In a two-stage planetary gearbox, the first stage's three planets must drive the second stage's three, through a body that has no bearing and is centred by its gears alone. Counting toward the motor from the output carrier's rear face, the second planets (17 teeth, module 0.5, 20 degrees, shift +0.16) lie from 0.1 to 4.9 mm, a loose 0.3 mm washer with a 7.8 mm hole ends at 5.5 mm, and the first planets, on hardened pins 4 mm thick and 6 mm long, lie from 8.1 to 11.4 mm; all planets are centred 7.25 mm off the axis, inside a 46-tooth ring with a 22.3 mm bore. Each stage reduces by 5.18, and the part passes 1.5 N m at stall and turns at about 1,200 rpm in grease at 0 to 40 °C, in 50,000 gearboxes a year.

The ratio fixes the sun: 46 / (5.18 − 1) = 11 teeth. A profile shift of 0.4 avoids undercut, which needs 0.35 at 11 teeth, and with the planets' 0.16 it gives the 7.25 mm centre distance.

Sun and disc are one piece, so no joint between them has to carry the torque. The teeth end at the disc, where a hob could not run out; I therefore have it metal injection moulded in 16MnCr5 and case hardened. At stall the 4.65 mm root circle sees 16 × 1,500 / (π × 4.65³) = 76 MPa.

The sun is 5.3 mm long. It passes through the washer and stops 0.2 mm short of the output carrier, and its free end has a 0.3 mm chamfer to enter the planets.

The disc is 21.6 mm across, 0.35 mm clear of the ring's teeth, and 2.5 mm thick. Each pin carries 1.5 / (3 × 0.00725) = 69 N. Hard steel gives little in a press fit, so the holes are ground to 3.99 mm, at most 0.01 mm tight.

CAD program (build123d, mm):

```python
"""Sun carrier. z = 0 is the disc's front face, 5.5 mm behind the output carrier's rear face; +z points to the motor."""

from math import acos, cos, degrees, pi, radians, sin, tan
from build123d import *

ON_BASE = (Align.CENTER, Align.CENTER, Align.MIN)
EDGE = 0.3  # broken edges
SNUG = 0.01
MODULE, PRESSURE_ANGLE, THINNING, TIP_CUT = 0.5, 20, 0.04, 0.03
SUN_TEETH, PLANET_TEETH, RING_TEETH = 11, 17, 46
SUN_SHIFT = 0.4
PLANETS, ORBIT_R = 3, MODULE * (RING_TEETH - PLANET_TEETH) / 2
CARRIER_D = 21.6
PIN_D = 4
FIRST_CARRIER_T = 2.5
CARRIER_T = 5
PIN_L = 10
WASHER_T = 0.3
SUN_L = PIN_L - CARRIER_T + WASHER_T
HARD_PIN_HOLE = PIN_D - SNUG


def polar(r, angle):
    return r * cos(radians(angle)), r * sin(radians(angle))


def flank(teeth, shift, root_d, outer_d, thinning):
    """Radius and half angle of an involute tooth, from its base or root circle to its tip."""
    alpha = radians(PRESSURE_ANGLE)
    base = MODULE * teeth / 2 * cos(alpha)
    half = (pi / 2 + 2 * shift * tan(alpha) - thinning / MODULE) / teeth + tan(alpha) - alpha
    start = max(base, root_d / 2)
    radii = [start + (outer_d / 2 - start) * part for part in (0, 0.2, 0.55, 1)]
    return [(r, degrees(half - tan(acos(base / r)) + acos(base / r))) for r in radii]


def tip_d(teeth, shift):
    return MODULE * (teeth + 2 + 2 * shift) - 2 * TIP_CUT


def gear_section(teeth, shift, root_d=None, outer_d=None, thinning=THINNING):
    outer_d = outer_d or tip_d(teeth, shift)
    root_d = root_d or MODULE * (teeth - 2.5 + 2 * shift)
    side = flank(teeth, shift, root_d, outer_d, thinning)
    (foot_r, foot), (_, land), pitch = side[0], side[-1], 360 / teeth
    with BuildLine() as tooth:
        for hand in (-1, 1):
            Spline([polar(r, hand * half) for r, half in side])
        CenterArc((0, 0), outer_d / 2, -land, 2 * land)
        ThreePointArc(polar(foot_r, foot), polar(root_d / 2, pitch / 2), polar(foot_r, pitch - foot))  # a round root
    return Face(Wire([place * edge for place in PolarLocations(0, teeth) for edge in tooth.edges()]))


def circles(part, z, *diameters):
    """The round edges about the axis at a height."""
    return [e for e in part.edges().filter_by(GeomType.CIRCLE)
            if (e.arc_center - Vector(0, 0, z)).length < 0.01 and any(abs(2 * e.radius - d) < 0.01 for d in diameters)]


def gear(teeth, shift, length, *leading_ends):
    """A spur gear on z = 0. Its teeth are chamfered at the ends that slide into mesh."""
    blank_d = tip_d(teeth, shift) + 2 * TIP_CUT
    with BuildPart() as wheel:
        Cylinder(blank_d / 2, length, align=ON_BASE)
        chamfer([edge for z in leading_ends for edge in circles(wheel, z, blank_d)], EDGE + TIP_CUT)
        extrude(gear_section(teeth, shift), amount=length, mode=Mode.INTERSECT)
    return wheel.part


PINS = PolarLocations(ORBIT_R, PLANETS, rotate=False)
stock = 0

with BuildPart() as carrier:
    Cylinder(CARRIER_D / 2, FIRST_CARRIER_T, align=ON_BASE)
    add(Pos(0, 0, -SUN_L) * gear(SUN_TEETH, SUN_SHIFT, SUN_L, 0))
    with Locations(*PINS):
        Hole((HARD_PIN_HOLE - stock) / 2)

result = carrier.part
```
